The cast leg of a robot's turret is hollow, and has an opening in its side, 50 mm long and 40 high with 18 mm corners. Design the cover that keeps carton dust and fingers out. Round the opening the casting has a flat machined boss. Two M6 threads, 13 deep, lie on the opening's long centre line, 33 mm to each side of its middle. The same opening also goes through the leg's opposite wall, which is 14 thick there and has neither boss nor threads.

The robot works in hire fleets, so expect boots and pallet corners: take 1 kN on the middle of the cover. It comes off now and then for a look inside. We build 120 robots a year, with one cover each.

On each side of the leg, a flat plate on two screws is enough. It is laser-cut from S235 sheet, tumbled to take off the sharp edges, and powder coated.

The kick sets the thickness. For a strip as wide as the 40 mm span, 1 kN in the middle gives 1.5 x 1,000 / t². At 2 mm that is 375 MPa, and the cover would stay dented. At 3 mm it is 167 MPa, under the steel's 235.

The plate is 88 by 64, so it laps the opening by 19 at the ends and 12 along the sides. Its two holes are 6.6 for the M6 screws and leave 11 from their centres to the ends. Corners of 28 mm make the ends nearly round, with nothing for a sleeve to catch on.

One cover alone would shut only one side of the leg. Dust and fingers would still get in through the 50 by 40 opening in the opposite wall. A rubber plug would keep out dust, but a boot would push it into the leg. So each robot gets two of these covers, one on each side, which makes 240 a year instead of 120.

The second cover has nothing to screw to without a boss of its own. The casting's designer is asked for one round the opposite opening: 112 by 66, 4 high and machined flat, with the same two M6 threads. The wall's 14 and the boss's 4 make 18, enough for threads 13 deep in holes drilled to 15. The leg is narrower on that side, so one end of the boss stands out past its edge.

The part in build123d (millimetres):

```python
"""Leg cover; each robot has two, one on each side of the leg."""

import math
from build123d import *

def polar(r, angle, centre=(0, 0)):
    return (centre[0] + r * math.cos(math.radians(angle)), centre[1] + r * math.sin(math.radians(angle)))


def ring(circle, count, first=0, centre=(0, 0)):
    return [polar(circle / 2, first + 360 * k / count, centre) for k in range(count)]


def grid(dx, dy, centre=(0, 0)):
    return [(centre[0] + i * dx / 2, centre[1] + j * dy / 2) for i, j in ((-1, -1), (1, -1), (1, 1), (-1, 1))]


CLEAR = {3: 3.4, 4: 4.5, 5: 5.5, 6: 6.6, 8: 9, 10: 11, 12: 13.5, 16: 17.5, 20: 22}
COVER_T = 3


def outline(wheels, inset=0):
    """The face inside a taut belt round circles (x, y, r), anticlockwise; a negative r is a hollow."""
    wheels = [(x, y, r - inset) for x, y, r in wheels]
    pairs = list(zip(wheels, wheels[1:] + wheels[:1]))
    normals = [math.degrees(math.atan2(b[1] - a[1], b[0] - a[0]) - math.acos((a[2] - b[2]) / math.dist(a[:2], b[:2]))) for a, b in pairs]
    edges = []
    for (a, b), here, after in zip(pairs, normals, normals[1:] + normals[:1]):
        edges.append(Edge.make_line(polar(a[2], here, a), polar(b[2], here, b)))
        if b[2]:
            turn = (after - here) % 360 if b[2] > 0 else -((here - after) % 360)
            edges.append(Edge.make_three_point_arc(*(polar(b[2], here + turn * k, b) for k in (0, 0.5, 1))))
    return Face(Wire(edges))


def pad(length, width, r, centre=(0, 0)):
    return outline([(*p, r) for p in grid(length - 2 * r, width - 2 * r, centre)])


LEG_SCREWS = ring(66, 2)
face = pad(88, 64, 28)
thickness = COVER_T
holes = [(CLEAR[6], LEG_SCREWS)]
windows = ()

with BuildPart() as piece:
    with BuildSketch():
        add(face)
        for d, points in holes:
            with Locations(points):
                Circle(d / 2, mode=Mode.SUBTRACT)
        for window in windows:
            add(window, mode=Mode.SUBTRACT)
    extrude(amount=thickness)

result = piece.part
```
